- Job: drives a rubber track by the holes along its middle, and can be replaced when worn.
- Track: pitch 72 mm, holes 46 mm long and 26 mm wide, belt 16 mm thick between its lugs. Its inner face must run at a radius of 130 mm, with 12 pitches to a turn.
- Guide teeth either side leave a 26 mm gap.
- Hub: a spigot of 109.9 mm diameter, 10 mm long, and a flange 12 mm thick and 190 mm across. The flange has eight 11 mm holes on a 155 mm circle.
- Screws: M10 × 30, put in from the hub's side. The far side can't be reached.
- Torque: 328 N m steady, 490 N m peak, both ways.
- Grit and mud between track and teeth.
- Quantity: 120 a year.

Wear decides this part, not strength. The peak pull is 490 / 0.1375 = 3.6 kN, and even one tooth alone sees only about 10 MPa of bending at its base. So the ring is 450 HB wear plate.

It is 19 mm thick, which leaves 3.5 mm each side in the track's holes and between the guides. The twelve teeth are 32 mm wide at the base and 16 mm at the tip, so they enter a 46 mm hole with room for packed mud. They reach a radius of 148 mm, just through the belt. Between them the roots, at a radius of 130 mm, carry the track. Root fillets of 9 mm and tips rounded to 6 mm spare the rubber.

The 110 mm bore centres on the spigot. Eight M10 threads go through the ring, and the screws fill 18 mm of them. The blank is plasma cut, drilled and tapped, then held by those threads while teeth and bore are milled together.

CAD program (FreeCAD, mm):

```python
"""Sprocket ring."""

import math
import FreeCAD as App
import Part
from FreeCAD import Vector

INCH = 25.4
TEETH = 12
IDLER_D = 260
RING_T, RING_BORE, TOOTH_TIP_R, TOOTH_BASE, TOOTH_TOP, TOOTH_R, ROOT_R = 0.75 * INCH, 110, 148, 32, 16, 6, 9
RING_PCD, RING_BOLTS = 155, 8


def sin(degrees):
    return math.sin(math.radians(degrees))


def cos(degrees):
    return math.cos(math.radians(degrees))


def circle_of(d, count, first=0):
    return [(d / 2 * cos(first + k * 360 / count), d / 2 * sin(first + k * 360 / count)) for k in range(count)]


def sprocket_blank():
    """The roots carry the track's cores; the teeth enter the holes between them."""
    foot = math.sqrt((IDLER_D / 2) ** 2 - (TOOTH_BASE / 2) ** 2)
    tooth = [
        Vector(foot, -TOOTH_BASE / 2, -RING_T / 2),
        Vector(TOOTH_TIP_R, -TOOTH_TOP / 2, -RING_T / 2),
        Vector(TOOTH_TIP_R, TOOTH_TOP / 2, -RING_T / 2),
        Vector(foot, TOOTH_BASE / 2, -RING_T / 2),
    ]
    pitch = 360 / TEETH
    edges = []
    for k in range(TEETH):
        turn = App.Rotation(Vector(0, 0, 1), k * pitch)
        following = App.Rotation(Vector(0, 0, 1), (k + 1) * pitch)
        points = [turn.multVec(p) for p in tooth]
        for start, end in zip(points, points[1:]):
            edges.append(Part.LineSegment(start, end).toShape())
        angle = (k + 0.5) * pitch
        root = Vector(IDLER_D / 2 * cos(angle), IDLER_D / 2 * sin(angle), -RING_T / 2)
        edges.append(Part.Arc(points[-1], root, following.multVec(tooth[0])).toShape())
    blank = Part.Face(Part.Wire(edges)).extrude(Vector(0, 0, RING_T))

    # only the upright edges have their centres at mid-thickness
    def corners(shape, low, high):
        return [
            e for e in shape.Edges
            if abs(e.CenterOfMass.z) < 1e-4 and low < math.hypot(e.CenterOfMass.x, e.CenterOfMass.y) < high
        ]

    blank = blank.makeFillet(ROOT_R, corners(blank, 0, IDLER_D / 2 + 1))
    return blank.makeFillet(TOOTH_R, corners(blank, TOOTH_TIP_R + 0.01, TOOTH_TIP_R + 1))


holes = [Part.makeCylinder(RING_BORE / 2, RING_T + 2, Vector(0, 0, -RING_T / 2 - 1))]
for x, y in circle_of(RING_PCD, RING_BOLTS):
    holes.append(Part.makeCylinder(10 / 2, RING_T + 2, Vector(x, y, -RING_T / 2 - 1)))
ring = sprocket_blank().cut(Part.makeCompound(holes))

result = ring
Part.show(result)
```
